Service staff reach a tug's controllers and fuses through an opening in its left shoulder. This is the lid of that opening.

Positions: x out from the centre line, y back from the front face, z up from the floor.

- The shoulder is 2 mm sheet. Its outer face rises at x 330 to a crease at z 688, with an outside radius of 4 mm. From there it slopes inward at 22° for 104 mm.
- The opening runs from y 106 to 376. It starts at z 590 and ends 74 mm up the slope.
- Two 3 mm hooks, at y 135 and 320, will be welded inside the lid and hang over the lower sill.
- One M6 thread lies behind the shoulder at y 388, z 597.
- The body ends at y 418.
- It must shed splashes, and must not fall when its screw is out.
- 120 a year.

A lid that follows the shoulder's two faces covers the whole opening and needs only one bend. I cut it from 3 mm S235 and fold it with a 4 mm inside radius, so it nests on the crease.

It overlaps the opening by 12 mm at the bottom, at the front and up the slope. On the upright face that sheds water without a gasket. At the rear the overlap is 30 mm, to make room for the screw beside the opening. That makes it 312 mm long, with 110 mm on the upright face and 86 mm on the slope.

On the slope a bare overlap doesn't keep splashes out: water runs down against the lid's upper edge, and can creep under the 12 mm and drip on the controllers. So a soft closed-cell foam strip, 6 mm wide and 2 mm thick, is glued under the slope's upper edge and both its ends, down to the bend, after coating. On the loose foam the lid stands 2.2 mm higher, and a round hole would give the screw only 0.3 mm. The hole is therefore a slot, stretched 3 mm downward, so that the lid can be pressed onto the foam while the screw is tightened. With the foam squeezed by a quarter the lid sits 1.6 mm higher than on bare sheet, which leaves 10 mm of overlap at the bottom.

The strip is narrow and soft because the hooks don't hold the lid down, and the one screw sits 138 mm behind the lid's middle. I ask for foam that gives a quarter at 14 kPa or less: on 2800 mm² that is 39 N square to the slope, 36 N of it upward. Less 14 N of weight, 22 N turn the lid about the screw with 3 N m. Tightened to 8 N m, the screw clamps with about 6.7 kN, and at a friction of 0.15 and a radius of 5 mm that holds 5 N m. It needs a washer, 12 mm across: its 10 mm head alone would bear only on two slivers beside the slot, and sink in.

With the screw out, the lid, about 1.4 kg, rests on the foam, and its hooks still reach 7 mm below the sill's edge and keep it from sliding off. So a single M6 screw in the slot, 6.6 mm wide, is enough to secure it. To open, take out the screw, lift the lid off the sill and pull it away. The outer corners have a 6 mm radius, because people reach past them. It is powder coated after the hooks are welded on.

The part in CadQuery (millimetres):

```python
"""Left hatch. Left and right are as seen from the front: x is positive to the right, so this lid lies at negative x."""

import math
import cadquery as cq

HALF = 330
HEIGHT = 730
PANEL = 3
SKIN = 2
UNDER = HEIGHT - PANEL                      # underside of the deck
CREASE_Z = 688
SLOPE_X = 234
SLOPE = math.atan2(UNDER - CREASE_Z, HALF - SLOPE_X)
HATCH_Y, HATCH_Z, HATCH_RUN = (94, 406), 578, 86
HATCH_SCREW = (388, 597)
HATCH_SLOT = 3                              # the screw's hole is stretched so far down: the lid is pressed onto the foam under its slope
CLEAR = {3: 3.4, 4: 4.5, 5: 5.5, 6: 6.6, 8: 9, 10: 11, 12: 13.5}


def on_slope(run, out=0):
    """A point (x, z) so far up the left shoulder's slope from its crease, and so far off its face."""
    return -HALF + run * math.cos(SLOPE) - out * math.sin(SLOPE), CREASE_Z + run * math.sin(SLOPE) + out * math.cos(SLOPE)


def make_left_hatch():
    middle = sum(HATCH_Y) / 2
    inner = (-HALF, CREASE_Z)
    outer = (-HALF - PANEL, CREASE_Z + PANEL * math.tan((math.pi / 2 - SLOPE) / 2))
    hatch = (
        cq.Workplane("XZ", origin=(0, HATCH_Y[0], 0))
        .polyline([
            on_slope(HATCH_RUN), inner, (-HALF, HATCH_Z),
            (-HALF - PANEL, HATCH_Z), outer, on_slope(HATCH_RUN, PANEL),
        ])
        .close()
        .extrude(HATCH_Y[0] - HATCH_Y[1])
    )
    for (x, z), radius in ((inner, 2 * SKIN), (outer, 2 * SKIN + PANEL)):
        hatch = hatch.edges("|Y").edges(cq.selectors.NearestToPointSelector((x, middle, z))).fillet(radius)
    hatch = hatch.edges().filter(lambda e: abs(e.Length() - PANEL) < 1e-4).fillet(6)
    slot = (
        cq.Workplane("YZ", origin=(-HALF, HATCH_SCREW[0], HATCH_SCREW[1] - HATCH_SLOT / 2))
        .slot2D(HATCH_SLOT + CLEAR[6], CLEAR[6], 90)
        .extrude(-PANEL)
    )
    return hatch.cut(slot)


result = make_left_hatch()
```
